A screw compressor's shaft seal must be changeable from the front, with the shaft in place. We need the part that holds it. Distances run forward from the front face of the inlet bearing's outer ring.

- Bore in the cover: 80 mm, shared with the bearing. From 31 to 34 mm a 15° cone widens it, and the mouth beyond is 82 mm.
- A circlip in the mouth stops the part at 34 mm.
- The part must keep the bearing's outer ring, 80 mm outside and 70 inside, from moving forward.
- Seal: 48 x 62 x 8 mm pressure type, on a 48 mm sleeve turning at 3,900 rpm.
- Oil enters the bore at 4 mm and must reach seal and bearing.
- After a stop, 15 bar stands behind the seal. Nothing may leak round the outside.
- A fitter needs a way to pull the part out.
- 3,000 a year, at about 80 °C.

Seal seat, outside and bearing stop should all run true to the shaft, so this is one turned piece of free-cutting steel, with all three cut in one holding from the bearing's side. The front face and its threads follow in a second. It is 34 mm long and fills the space between bearing and circlip.

The seal sits in a 62 mm bore behind a 13 mm floor. Pressure pushes it onto that floor, whose 51 mm opening leaves 1.5 mm round the sleeve. On the ring from 48 to 80 mm, 15 bar gives 1.5 x 3,217 = 4.8 kN, which the circlip takes.

The outside is 79.94 mm. Its O-ring groove starts 4 mm from the front face, so the ring seals in the parallel bore, past the 3 mm cone.

Toward the bearing a skirt of 77 by 71 mm bears on the outer ring. Oil runs round it and enters through four 5 mm holes.

Two M5 threads in the front face take a puller. They are blind, so they open no leak.

CAD program (CadQuery, mm):

```python
"""Seal carrier. Holds the lip seal; its skirt locates the inlet bearing's outer ring.
z runs from the carrier's front face back to that ring, which lies at z = 34.
CARRIER_X and MALE_INLET_X are the places of these two faces along the shaft."""

import cadquery as cq

M5 = (5, 0.8)
DRILL_POINT = 0.3  # of its diameter
EDGE = 0.5
LEAD_IN = 1
GLAND = (4.8, 4)  # groove for an O-ring cord of 3: under the bore's diameter, width
NU208 = (40, 80, 18, 10, 15)
MALE_INLET_X = -26
SLEEVE_D = 48
SEAL_OD, SEAL_W = 62, 8  # sizes of DIN 3760; at a stop it bears the sump's pressure
CARRIER_D, CARRIER_X, CARRIER_L, CARRIER_PLAY = NU208[1], -60, 14, 0.06  # it shares the bearing's bore
CARRIER_MOUTH, CARRIER_FLOOR, CARRIER_SEAL_Z = SLEEVE_D + 3, 13, 6
PULLER_CIRCLE, PULLER_THREAD, PULLER_DRILL = 61, 7, 10  # two blind M5 in its face draw the carrier out, inside the circlip
SKIRT_D, SKIRT_BORE, SKIRT_HOLES = 77, 71, (5, 26, 4)  # locates the outer ring; its oil holes: diameter, place, count


def turned(*points):
    """The body of a half section, given as (diameter, z)."""
    return (
        cq.Workplane("XZ")
        .polyline([(d / 2, z) for d, z in points])
        .close()
        .revolve(360, (0, 0, 0), (0, 1, 0))
    )


def core_d(thread):
    return thread[0] - thread[1]


def skirt_holes():
    d, z, count = SKIRT_HOLES
    hole = cq.Workplane("YZ", origin=(0, 0, z)).circle(d / 2).extrude(SKIRT_D)
    return [hole.rotate((0, 0, 0), (0, 0, 1), 360 * k / count) for k in range(count)]


def puller_holes():
    d, core = M5[0], core_d(M5)
    hole = turned(
        (0, 0),
        (d, 0),
        (d, PULLER_THREAD),
        (core, PULLER_THREAD + DRILL_POINT * (d - core)),  # a drill leaves its point
        (core, PULLER_DRILL),
        (0, PULLER_DRILL + DRILL_POINT * core),
    )
    return [hole.translate((way * PULLER_CIRCLE / 2, 0, 0)) for way in (1, -1)]


outside, length, seat_end = CARRIER_D - CARRIER_PLAY, MALE_INLET_X - CARRIER_X, CARRIER_FLOOR + SEAL_W + EDGE
root = CARRIER_D - GLAND[0]
groove_low, groove_high = CARRIER_SEAL_Z - GLAND[1] / 2, CARRIER_SEAL_Z + GLAND[1] / 2

carrier = turned(
    (CARRIER_MOUTH, 0),
    (outside, 0),
    (outside, groove_low),
    (root, groove_low),
    (root, groove_high),
    (outside, groove_high),
    (outside, CARRIER_L - LEAD_IN),
    (outside - 2 * LEAD_IN, CARRIER_L),
    (SKIRT_D, CARRIER_L),
    (SKIRT_D, length),
    (SKIRT_BORE, length),
    (SKIRT_BORE, seat_end),
    (SEAL_OD + 2 * EDGE, seat_end),
    (SEAL_OD, seat_end - EDGE),
    (SEAL_OD, CARRIER_FLOOR),
    (CARRIER_MOUTH, CARRIER_FLOOR),
)
for hole in skirt_holes() + puller_holes():
    carrier = carrier.cut(hole)

result = carrier
```
